An exoskeleton's leg bar lies along the outside of the limb, and this stiff part holds thigh or calf to it, over clothes. Its back rests on a flat carrier, 44 mm wide and 60 high, with two M4 threads on the mid-height line, 13 mm to either side of the centre. In front and behind it carries the wire loop of a 25 mm strap; each loop has a 4 mm rivet and a tongue that reaches 8 mm behind it. The limb's radius is 76 mm at the thigh and 54 at the calf, and a soft layer will be bonded inside. Hip and knee at rated torque push the limb forward or back with 490 N; short peaks could reach 1,130 N if the cuffs took everything. The yearly number is 80.

The limb pushes fore and aft, so a flat plate would let it slide off. The shell therefore has a 36 mm flat on the carrier and two wings turned in by 35 degrees, each with 26 mm of straight. The open shape fits both limbs.

If one wing takes 490 N, the force square to it is 490 / sin 35° = 850 N. Its lever to the edge of the flat is about 28 mm. Over the height of 68 mm, 3 mm sheet then sees about 230 MPa. At 2 mm it would be over 500, so 3 mm 7075 it is. The same sum at 1,130 N passes yield, so full peaks need a test.

The blank is laser-cut with its holes: 4.5 mm for the screws and 4.1 mm for the rivets, 8 mm out on each wing. The bends have an inside radius of 24 mm, eight times the thickness, because this alloy cracks in tight bends. Corners have a 10 mm radius, and grey paint covers the tumbled edges.

The part in FreeCAD (millimetres):

```python
"""Tall cuff shell."""

import math
import FreeCAD as App
import Part
from FreeCAD import Vector

CLEAR = {2.5: 2.7, 3: 3.4, 4: 4.5, 5: 5.5, 6: 6.6, 8: 9}
CARRIER_SCREW_X = 13
SHELL_T, SHELL_H, SHELL_FLAT, SHELL_BEND, WING, WING_L, RIVET_AT = 3, (68, 40), 36, 25.5, 35, 26, 8
LINER_T = 5


def polar(radius, angle):
    return Vector(radius * math.cos(math.radians(angle)), radius * math.sin(math.radians(angle)), 0)


def band_section(length, thickness):
    """The section of a bent sheet whose outer face lies on y = 0 between the bends."""
    edges = []
    for inward, way in ((0, 1), (thickness, -1)):
        tips = [on_wing(length, inward, side) for side in (-way, way)]
        wings = [on_wing(0, inward, side) for side in (-way, way)]
        middles = [on_bend(WING / 2, inward, side) for side in (-way, way)]
        flats = [on_bend(0, inward, side) for side in (-way, way)]
        edges += [
            Part.LineSegment(tips[0], wings[0]).toShape(),
            Part.Arc(wings[0], middles[0], flats[0]).toShape(),
            Part.LineSegment(flats[0], flats[1]).toShape(),
            Part.Arc(flats[1], middles[1], wings[1]).toShape(),
            Part.LineSegment(wings[1], tips[1]).toShape(),
            Part.LineSegment(tips[1], on_wing(length, thickness - inward, way)).toShape(),
        ]
    return Part.Face(Part.Wire(edges))


def band_corners(part, length, thickness):
    """The four short edges at the corners of a band's two ends."""
    edges = []
    for way in (-1, 1):
        tip = on_wing(length, thickness / 2, way)
        edges += [e for e in part.Edges
                  if math.hypot(e.CenterOfMass.x - tip.x, e.CenterOfMass.y - tip.y) < 0.01
                  and abs(e.Length - thickness) < 0.01]
    return edges


CARRIER_SHELL_HOLES = [(-CARRIER_SCREW_X, 0), (CARRIER_SCREW_X, 0)]


def on_bend(angle, inward, way=1):
    """A point so far round a cuff's bend, and so far inward of its outer face."""
    radius = SHELL_BEND + SHELL_T / 2
    point = Vector(SHELL_FLAT / 2, radius, 0) + polar(radius - inward, angle - 90)
    return Vector(way * point.x, point.y, 0)


def on_wing(along, inward, way=1):
    """A point so far along a cuff's wing, and so far inward of its outer face."""
    foot = on_bend(WING, inward) + polar(along, WING)
    return Vector(way * foot.x, foot.y, 0)


size = 0
thickness = SHELL_T
height = SHELL_H[size]
screw_hole = CLEAR[4]
rivet_hole = 4.1

layer = band_section(WING_L, thickness).extrude(Vector(0, 0, height))
layer.translate(Vector(0, 0, -height / 2))
layer = layer.makeFillet(10, band_corners(layer, WING_L, thickness))

holes = [Part.makeCylinder(screw_hole / 2, SHELL_T + LINER_T, Vector(x, 0, 0), Vector(0, 1, 0))
         for x, _ in CARRIER_SHELL_HOLES]
for way in (-1, 1):
    holes.append(Part.makeCylinder(rivet_hole / 2, SHELL_T + LINER_T + 1,
                                   on_wing(RIVET_AT, 0, way), polar(1, 90 + way * WING)))

result = layer.cut(holes)
Part.show(result)
```
